- Base of a running robot's head; it carries a downward-looking scanner and everything above it.
- Datum: the scanner's axis.
- Two posts support it from below, 19 mm behind the axis and 48 mm to each side. Each has two M3 threads, 9 mm apart fore and aft.
- The scanner weighs 265 g. Its 40 mm collar and dome pass down through the part; two M3 screws on a 56 mm circle, one at the front left, at 45° to straight ahead, and one opposite it, hold it from below.
- A round head shell stands on three feet on a 98 mm circle, at 60°, 180° and 300°, screwed from below. Its crown has open vent slots, 48.5 to 52 mm from the axis.
- A translucent ring, 114.6 mm inside and 120 mm outside, is glued on round the edge. A lamp ring of 80 to 89 mm lies inside it.
- Landing shocks reach 2.5 times weight. Outdoors; thirty a year.

Everything here bolts to one flat surface, so a laser-cut disc of 6061 does the job, with no bends.

Its diameter is 118 mm. That gives the translucent ring a ledge 1.7 mm wide to be glued to, while the ring's outer edge still stands 1 mm beyond the metal and hides it. The central hole is 42 mm, 1 mm clear of the scanner's collar all round.

The disc is 5 mm thick. An M3 x 10 screw then leaves 5 mm of thread in a post or in the scanner, so one screw length serves both. All nine screw holes are 3.6 mm, which gives the posts a little freedom to line up. The outermost holes keep almost 4 mm of metal to the rim. The whole disc weighs about 0.13 kg, little to carry at the top of a running machine.

Two 5 mm holes drain the disc. Without them, rain that falls through the slots in the shell's crown would be held in by the glued ring and stand round the lamp ring. They lie straight ahead of the axis, where the robot's forward lean takes the water, 35 mm and 52 mm from it, one on each side of the lamp ring. Both stay at least 2.5 mm clear of the two rings.

The model, in build123d:

```python
"""Head floor."""

import math
from build123d import *

HEAD_X = 37
PLATE_T = 5
POST_X = 18
POST_Y = 48
POST_PITCH = 9
HEAD_CIRCLE = 98
X, Y, Z = Vector(1, 0, 0), Vector(0, 1, 0), Vector(0, 0, 1)
CUT = Mode.SUBTRACT
UP, DOWN = (Align.CENTER, Align.CENTER, Align.MIN), (Align.CENTER, Align.CENTER, Align.MAX)


def polar(r, angle):
    return r * math.cos(math.radians(angle)), r * math.sin(math.radians(angle))


def seat(x, y, z, out=Z, x_dir=None):
    """A place on a face; its Z points out of the material, like a screw's."""
    return Plane((x, y, z), x_dir=x_dir or (Y if abs(out.X) > 0.9 else X), z_dir=out).location


def circle_of(place, diameter, angles, start=0):
    """Places on a bolt circle: a count, or the angles."""
    angles = [start + 360 * k / angles for k in range(angles)] if isinstance(angles, int) else angles
    return [place * Pos(*polar(diameter / 2, a)) for a in angles]


def holes(places, diameter, depth):
    with Locations(*places):
        Cylinder(diameter / 2, depth, align=DOWN, mode=CUT)


def post_screws(z, out, centre=0):
    return [seat(POST_X - centre + a * POST_PITCH / 2, s * POST_Y, z, out) for a in (1, -1) for s in (1, -1)]


top = Pos(0, 0, PLATE_T)
with BuildPart() as part:
    Cylinder(59, PLATE_T, align=UP)
    holes(post_screws(PLATE_T, Z, HEAD_X) + circle_of(top, HEAD_CIRCLE, 3, 60) + circle_of(top, 56, 2, 45), 3.6, PLATE_T)
    holes([top], 42, PLATE_T)
    holes([Pos(x, 0, PLATE_T) for x in (35, 52)], 5, PLATE_T)  # drains, inside and outside the lamp ring

result = part.part
```
